On a rotary table, the worm runs off centre in a sleeve; a quarter turn of the sleeve takes it out of mesh. This ring is what the user grips to turn the sleeve, and it carries the ring with the vernier scale.

Distances are measured outward from the housing's end face.

- Sleeve: 75.94 mm across, ending at 32 mm. It has a flat 14 mm wide, centred at 22 mm and lying 36.5 mm from its axis.
- A fixed keep ring, 124 mm across, stands around the sleeve up to 11 mm.
- The vernier ring seats at 32 mm. It must be centred on the worm, 5 mm from the sleeve's axis on the side away from the flat. Its three M6 screws lie on a 120 mm circle round the worm's axis; seen from outside, the first is 45° anticlockwise from that side.
- A pedestal stands 100 mm from the sleeve's axis.
- Turned by hand a few times a day, in coolant and chips. Thirty a year are needed.

One ring has to serve two axes: it turns about the sleeve but carries a scale centred on the worm. I keep the body concentric with the sleeve, so it is plain turning in C45, and shift only the screw holes. Three tapped M6 holes lie on a 120 mm circle whose centre is 5 mm off.

A 20 mm thick web with a 76 mm bore sits on the sleeve and ends flush with it. Behind the web, a recess 140 mm across and 11.5 mm deep covers the keep ring with 1 mm of end clearance. The rim stops 0.5 mm short of the housing, so it turns freely while leaving chips little gap.

An M8 set screw presses on the sleeve's flat, so the ring cannot slip round when pulled. Its hole is counterbored from the rim, which leaves 17 mm of thread next to the bore and lets a 20 mm screw reach the flat. The outside is 160 mm, with a 162 mm band next to the housing. Left smooth, this band would be too slippery for wet hands, so it gets a straight knurl over its full 15.5 mm, at 1 mm pitch. Rolling the knurl raises the band by about 0.5 mm across, which the 19 mm gap to the pedestal easily takes. The model leaves the knurl out, so the drawing calls for it in a note.

The model, in CadQuery:

```python
"""Eccentric ring.

Z is the sleeve's axis and points outward; the housing's end face is at Z = 284. The sleeve's flat faces -X.
"""

import cadquery as cq

ECC_D = 76
THROW = 5
SWING = 90
KEEP_T = 11
NOSE_X = 284
VERNIER_X = 316
ECC_RING_D = 162  # before the band is knurled: straight, 1 mm pitch, not modelled
BANDS = 300, 330, 364  # the first is where this ring's knurled band ends; the others belong to rings further out

KEEP_END = NOSE_X + KEEP_T
RING_X = NOSE_X + 0.5
CHAMFER = 0.5
BORE_R = ECC_D / 2
RING_R = ECC_RING_D / 2

# A half section as (radius, station) points, with its chamfers.
ECC_RING = [
    (70, RING_X + CHAMFER),
    (70 + CHAMFER, RING_X),
    (RING_R - CHAMFER, RING_X),
    (RING_R, RING_X + CHAMFER),
    (RING_R, BANDS[0] - CHAMFER),
    (RING_R - CHAMFER, BANDS[0]),
    (RING_R - 1, BANDS[0]),
    (RING_R - 1, VERNIER_X - CHAMFER),
    (RING_R - 1 - CHAMFER, VERNIER_X),
    (BORE_R + CHAMFER, VERNIER_X),
    (BORE_R, VERNIER_X - CHAMFER),
    (BORE_R, KEEP_END + 1 + CHAMFER),
    (BORE_R + CHAMFER, KEEP_END + 1),
    (70, KEEP_END + 1),
]

VERNIER_SCREWS = cq.Workplane("XY", origin=(THROW, 0, VERNIER_X))
RING_SET = cq.Workplane(
    cq.Plane(origin=(-RING_R, 0, BANDS[0] + 6), xDir=(0, 1, 0), normal=(-1, 0, 0))
)

ring = cq.Workplane("XZ").polyline(ECC_RING).close().revolve(360, (0, 0, 0), (0, 1, 0))

# M6 tapped holes for the vernier screws
ring = (
    ring.copyWorkplane(VERNIER_SCREWS)
    .polarArray(120 / 2, SWING / 2, 360, 3)
    .cboreHole(5, 6, 15, depth=22)
)

# M8 set screw, counterbored from the rim and open to the bore
ring = ring.copyWorkplane(RING_SET).cboreHole(8, 9, 26, depth=48)

result = ring
```
